This shaft joins a robot's forearm to the fork of its lower arm, carries a levelling lever on its left end, and lets the cables through. From the fork's middle, the forearm's 80 mm bores lie at 34 to 72 mm on both sides, the fork's 80 mm bearings at 112 to 132 on both sides, and the lever's at 168 to 188 and 202 to 222 on the left, beyond which a 90 mm lip seal runs at 224 to 234; an M75x2 nut, 13 high, clamps the stack from the right with 40 kN, an 8.5 mm dog point in the forearm, 50 left, stops rotation, and a 55 mm cable liner with four M4 screws on a 76 circle enters from the left. The forearm loads it with up to 66 kN, the cables leave between the forearm's bores through a rubber grommet, 10 mm thick and glued into the shaft's window, a 62 by 8 mm plug shuts the right end, and 300 are needed a year.

Everything slides on from one side, so the shaft has one diameter, 79.98 mm, from the nut to a head at the left. The head is 90 mm across and 14 long. It clamps the last bearing, is the seal's track, and takes the liner's threads. It enters the seal from outside, so its leading edge has a polished 1 mm radius, which starts 88 mm across and opens the lip smoothly. A 0.5 mm chamfer would leave a sharp edge 89 mm across against a lip that is about 88 mm when free, and could cut it. The radius ends at 223, before the seal.

The bore is 56 mm for the liner. The cables leave through a window 44 wide and 68 long, exactly the gap between the forearm's bores. That is the weakest section. Half of 66 kN, 69 mm from the fork's bearing, makes 2,280 N m; on about 18,700 mm³ that is 120 MPa, and the nut's 40 kN pull adds some 40. 42CrMo4 bears this well.

The dog point's hole is only 5 mm deep and lies opposite the window. The thread's shoulder stops 1 mm inside the bearing's face, so the nut presses on the bearing.

I turn it from hollow bar, mill the window and grind the journal. The head's track is ground too, without feed, so that no spiral marks carry grease past the lip.

The model, in OpenSCAD:

```openscad
// Elbow shaft, along z: z = 0 is the fork's middle, and +z points left.

$fn = 180;

LARGE_SEAL = 90;
HEAD_RADIUS = 1;  // polished, on the edge that enters the seal
SHAFT_BORE = 56;
SHAFT_HEAD = 14;
chamfer = 0.5;

// Elbow pivot
bearing = [80, 20];  // bore, width
seat = 112;
nut = [75, 2, 13];  // thread, pitch, height

// The bell hub's bearings stand back to back on the shoulder
hub_inner = 156;
hub_outer = 234;
hub_shoulder = 14;
BELL_CENTRE = (hub_inner + hub_outer) / 2;
BELL_END = BELL_CENTRE + hub_shoulder / 2 + bearing[1];

SHAFT_PLUG = [62, 8];  // diameter, depth
SHAFT_WINDOW = [44, 68, 16];  // width, length, corner
window_floor = -12;
window_depth = 28;

// Lock screw, through the forearm into the shaft
lock_hole = 10;
lock_engaged = 5;
lock_z = 50;

// Liner screws
liner_circle = 76;
liner_screw = 4;
liner_pitch = 0.7;
liner_depth = 8;

shoulder = 1 - seat - bearing[1];
journal = bearing[0] - 0.02;  // a shaft that is pushed through its bearings
tip = shoulder - nut[2] - 3;
top = BELL_END + SHAFT_HEAD;

// The thread ends in a relief before its shoulder
relief = shoulder + 2 * nut[1] * sign(tip - shoulder);
root = nut[0] - 1.6 * nut[1];


module half_section() {
    c = chamfer;
    bore = SHAFT_BORE / 2;
    plug = SHAFT_PLUG[0] / 2;
    plug_end = tip + SHAFT_PLUG[1];
    thread = nut[0] / 2;
    head = LARGE_SEAL / 2;
    r = HEAD_RADIUS;
    polygon(concat(
        [
            [bore, plug_end + c], [bore + c, plug_end],
            [plug, plug_end],
            [plug, tip + c], [plug + c, tip],
            [thread - c, tip], [thread, tip + c],
            [thread, relief], [root / 2, relief], [root / 2, shoulder],
            [journal / 2 - c, shoulder], [journal / 2, shoulder + c],
            [journal / 2, BELL_END]
        ],
        // The head's leading edge, rounded so as not to cut the seal's lip
        [for (i = [0 : 12]) let (a = -90 + 7.5 * i)
            [head - r + r * cos(a), BELL_END + r + r * sin(a)]],
        [
            [head, top - c], [head - c, top],
            [bore + c, top], [bore, top - c]
        ]
    ));
}

// A blind hole down from z = 0: d to depth, then the drill's full diameter to drilled, and its point
module hole(d, depth, drill, drilled) {
    point = drill / 2 * tan(31);
    rotate_extrude() {
        translate([0, -depth]) square([d / 2, depth + 0.5]);
        polygon([[0, -drilled - point], [drill / 2, -drilled], [drill / 2, 0], [0, 0]]);
    }
}

module cable_window() {
    r = SHAFT_WINDOW[2];
    translate([0, window_floor, 0])
        rotate([90, 0, 0])
            linear_extrude(window_depth + 1)
                offset(r = r)
                    square([SHAFT_WINDOW[0] - 2 * r, SHAFT_WINDOW[1] - 2 * r], center = true);
}

module liner_screws() {
    for (k = [0 : 3])
        rotate([0, 0, (k + 0.5) * 90])
            translate([liner_circle / 2, 0, top])
                hole(liner_screw, liner_depth, liner_screw - liner_pitch, liner_depth + 3 * liner_pitch);
}

// Enters from +y
module lock_screw() {
    translate([0, journal / 2, lock_z])
        rotate([-90, 0, 0])
            hole(lock_hole, lock_engaged, lock_hole, lock_engaged);
}

difference() {
    rotate_extrude() half_section();
    cable_window();
    liner_screws();
    lock_screw();
}
```
